Please design the bolt that clamps the shift cable to a front derailleur's arm. Owners undo it whenever they change a cable, with a hexagon key at 5 N·m, often with dirty hands and a worn key.

Starting at the arm's face: the arm is aluminium, 7.2 mm thick and tapped M5 x 0.8 right through, with 2 mm of free room behind. A loose steel plate, 1.5 mm thick and 12.2 mm across with a 5.5 mm hole, lies on the face. The 1.2 mm cable runs under the plate in a groove 0.5 mm deep, 3.5 mm from the bolt's axis. So the plate sits up to 0.7 mm off the face.

The cable may pull with 200 N and must not slip. At least 6 mm of thread should be engaged with the cable in. It lives in rain and road salt, in sight. 150,000 a year.

At 5 N·m an M5 bolt pulls about 5 kN, or 5,000 / 14.2 = 350 MPa. Stainless 304, cold headed and thread rolled to class A2-70, yields at 450 MPa and stands rain well, though road salt may leave brown stains and shallow pits. The twist of tightening uses up about all of that reserve, so the torque must be stated.

The plate rocks on the cable and on the arm's far edge, so the cable gets roughly 3 kN. With friction of 0.1 on both sides it holds about 600 N, three times the pull.

The shank is 8.5 mm long. Less the plate and its 0.7 mm lift, 6.3 mm stays in the arm, but 0.5 mm of that is the tip's chamfer. So only 5.8 mm of full thread is engaged, 0.2 mm too little: before the bolt is made, its shank must grow to 9 mm, which gives 6.3 mm. With no cable fitted the tip as drawn stops 0.2 mm short of the arm's far face; at 9 mm it will stand out 0.3 mm, well within the 2 mm of room.

The head is 11 mm wide at its foot, to press on the plate well outside the 5.5 mm hole, and tapers to 8.8 mm. It is 6.2 mm high, which gives room for a 5 mm socket 4 mm deep. That large a key is hard to round off.

The part in OpenSCAD (millimetres):

```openscad
// Anchor bolt. z = 0 is the underside of its head, on top of the plate, not the arm's face; the shank points down.

$fn = 96;

PITCH = 0.8;
ANCHOR_HEAD = [11, 8.8, 6.2];
ANCHOR_SOCKET = [5, 4];
ANCHOR_L = 8.5;

across = ANCHOR_SOCKET[0];
depth = ANCHOR_SOCKET[1];
eps = 0.01;

// The diameter that a thread is rolled from.
function thread_blank(diameter) = diameter - 0.65 * PITCH;

// Corners of a rolled thread below a shoulder at z = 0, from its tip up.
function shank(diameter, length) =
    let (r = diameter / 2, neck = thread_blank(diameter) / 2)
    [[0, -length], [r - 0.5, -length], [r, -length + 0.5], [r, -PITCH], [neck, -PITCH], [neck, 0]];

// Corners of the countersink round a hexagon socket.
function socket_mouth(across, top) =
    [[0.6 * across, top], [0.48 * across, top - 0.1 * across], [0, top - 0.1 * across]];

// Arc of radius r in place of an outer corner, counterclockwise from the side of before to that of after.
function fillet(before, corner, after, r, steps = 12) =
    let (
        u = (before - corner) / norm(before - corner),
        v = (after - corner) / norm(after - corner),
        half = acos(u * v) / 2,
        centre = corner + (u + v) / norm(u + v) * r / sin(half),
        start = corner + u * r / tan(half) - centre,
        a = atan2(start[1], start[0])
    )
    [for (i = [0 : steps])
        let (t = a + (180 - 2 * half) * i / steps)
        centre + r * [cos(t), sin(t)]];

lower_rim = [ANCHOR_HEAD[0] / 2, 0];
shoulder = [ANCHOR_HEAD[0] / 2, 0.8];
upper_rim = [ANCHOR_HEAD[1] / 2, ANCHOR_HEAD[2]];
mouth = socket_mouth(across, ANCHOR_HEAD[2]);

// Round the head's lower and upper rims
ANCHOR_BOLT = concat(
    shank(5, ANCHOR_L),
    fillet([0, 0], lower_rim, shoulder, 0.3),
    [shoulder],
    fillet(shoulder, upper_rim, mouth[0], 0.5),
    mouth
);

// Hexagon socket
module socket() {
    translate([0, 0, ANCHOR_HEAD[2] - depth])
        cylinder(h = depth + eps, d = across / cos(30), $fn = 6);
}

difference() {
    rotate_extrude() polygon(ANCHOR_BOLT);
    socket();
}
```
